One mounting plate per boat, 20 a year. It carries 5.4 kg of electronics and goes into its box from above as a loaded unit. The box is 476 × 596 inside. Connectors and blind nuts reach 10 in from its walls, and the main switch 38 in from the wall at −x. Datum: plate centre, x along the short side.

It rests on twelve M5 posts, which stand 10 above the box's floor, at x −205, 38, 212 and y ±88, ±215. Nobody can reach beneath it once it is in.

Each unit has two M4 screws, at its centre plus and minus an offset:
(−180, ±150) ± (16, 26); (−170, ±48) ± (16, 36); (−126, 0) ± (4, 66); (−90, −180) ± (21, 61); (−95, 175) ± (26, 71); (−10, −200) ± (21, 51); (−10, 190) ± (21, 46); (130, −175) and (120, 175) ± (66, 66); (160, −40) and (0, −100) ± (21, 21); (160, 42) ± (36, 26).

A circuit board sits on four M3 standoffs at x 10 ± 45, y ±60.

Because nobody can hold a nut under the plate, every thread has to be fixed in it. I choose 2 mm 5052-H32, soft enough for self-clinching nuts to bite.

The blank is 440 × 560, which leaves 18 to each wall of the box and 8 to the connectors, and its 8 mm corners lower in without catching. The main switch would overlap its edge by 20, so the switch is fitted after the plate and taken out before it. It stays flat: twelve posts support it at no more than 243 apart, so folded edges would only take up room.

There are 28 holes of 5.4 for M4 clinch nuts, four of 4.2 for the board's pressed-in standoffs, and twelve of 5.5 that clear the M5 post screws. With 44 holes at exact places, laser cutting does outline and holes in one setting and needs no drilling jig. A changed unit then costs only a new cutting file.

The model, in FreeCAD:

```python
"""Electronics plate."""

import FreeCAD as App
import Part
from FreeCAD import Vector

UP = Vector(0, 0, 1)
SIDES = (-1, 1)
CLEAR = {3: 3.4, 4: 4.5, 5: 5.5, 6: 6.6, 8: 9, 10: 11}
CLINCH_HOLE = 5.4
PLATE = (440, 560, 2)
PLATE_POSTS = [(x, s * y) for x in (-205, 38, 212) for y in (88, 215) for s in SIDES]
UNITS = {  # middle, length, width, height, plugs
    "Starboard contactor": ((-180, -150), 50, 70, 60, 3), "Port contactor": ((-180, 150), 50, 70, 60, 3),
    "Starboard fuse block": ((-170, -48), 50, 90, 40, 4), "Port fuse block": ((-170, 48), 50, 90, 40, 4), "Minus bar": ((-126, 0), 26, 150, 26, 5),
    "Diode module": ((-90, -180), 60, 140, 36, 7), "Converter": ((-95, 175), 70, 160, 40, 6),
    "Network switch": ((-10, -200), 60, 120, 30, 6), "Radio": ((-10, 190), 60, 110, 36, 3),
    "Computer": ((130, -175), 150, 150, 60, 6), "Sonar processor": ((120, 175), 150, 150, 66, 3),
    "Motion sensor": ((160, -40), 60, 60, 40, 1), "Receiver": ((160, 42), 90, 70, 36, 3), "Fan": ((0, -100), 60, 60, 25, 1)}
BOARD_AT = (10, 0)
BOARD_POSTS = (90, 120)


def grid(across, along):
    return [(a * across / 2, b * along / 2) for a in SIDES for b in SIDES]


def drill(shape, points, way, d, depth):
    return shape.cut([Part.makeCylinder(d / 2, depth, Vector(*point), way) for point in points])


def unit_screws(name):
    _, length, width, _, _ = UNITS[name]
    return [(s * (length / 2 - 9), s * (width / 2 - 9)) for s in SIDES]


plate = Part.makeBox(*PLATE, Vector(-PLATE[0] / 2, -PLATE[1] / 2, 0))
plate = plate.makeFillet(8, [e for e in plate.Edges if e.BoundBox.ZLength > PLATE[2] / 2])
plate = drill(plate, [(x, y, 0) for x, y in PLATE_POSTS], UP, CLEAR[5], PLATE[2])
plate = drill(plate, [(unit[0][0] + x, unit[0][1] + y, 0) for name, unit in UNITS.items() for x, y in unit_screws(name)], UP, CLINCH_HOLE, PLATE[2])
plate = drill(plate, [(BOARD_AT[0] + x, BOARD_AT[1] + y, 0) for x, y in grid(*BOARD_POSTS)], UP, 4.2, PLATE[2])

result = plate
Part.show(result)
```
